When a cabinet door reaches its stop, a slotted stay pulls with 475 N, level, on a pin below the 2 mm steel partition that separates leaking gas from electrics, and this part joins that pin to the partition without opening a hole through it. The pin is a bought M6 shoulder screw put in from below: its 8 mm shoulder, 4 mm long, starts 17 mm under the partition, and its 11 mm thread takes a lock nut 7 mm high and 10 mm across flats. It stands 34 mm behind the partition's front edge, the surroundings are dry, and two per cabinet make 800 a year.

The pin may not pass through the partition, so it needs a seat below it with room for a nut. A U of 3 mm DC01, 17 mm high, gives that. The thread ends 11 mm above the U's underside, 6 mm short of the partition. The legs are 38 mm apart inside and the ends are open, so the nut can be put in and held from the side.

Both legs are welded to the partition along their 80 mm length, which spreads the pull over the thin sheet. Even if the whole 475 N acts across the legs, each one bends with 237 × 15.5 = 3.7 Nm. Its section is 80 × 3² / 6 = 120 mm³, so the stress is 31 MPa.

The 6.2 mm hole passes the M6 thread but stops the 8 mm shoulder, which can then be tightened against the U while the stay still slides. The piece is laser cut, folded and tumbled, and gets its powder coat together with the partition.

The model, in FreeCAD:

```python
"""Stay anchor. Welded under the partition by both legs, it spreads the pull of a door at its stop."""

import FreeCAD as App
import Part
from FreeCAD import Vector

THICK = 3
SHOULDER_HOLE = 6.2
ANCHOR_L, ANCHOR_W, ANCHOR_H = 80, 44, 17


def rounded_block(width, bottom, radius):
    """Block along the anchor, from bottom up to the ends of the legs, with its two long lower edges rounded."""
    block = Part.makeBox(ANCHOR_L, width, ANCHOR_H - bottom, Vector(-ANCHOR_L / 2, -width / 2, bottom))
    edges = [
        e for e in block.Edges
        if abs(e.CenterOfMass.z - bottom) < 0.01 and abs(e.CenterOfMass.y) > width / 4
    ]
    return block.makeFillet(radius, edges)


outside = rounded_block(ANCHOR_W, 0, 2 * THICK)
inside = rounded_block(ANCHOR_W - 2 * THICK, THICK, THICK)
hole = Part.makeCylinder(SHOULDER_HOLE / 2, 3 * THICK, Vector(0, 0, -THICK))
anchor = outside.cut(inside).cut(hole)

result = anchor
Part.show(result)
```
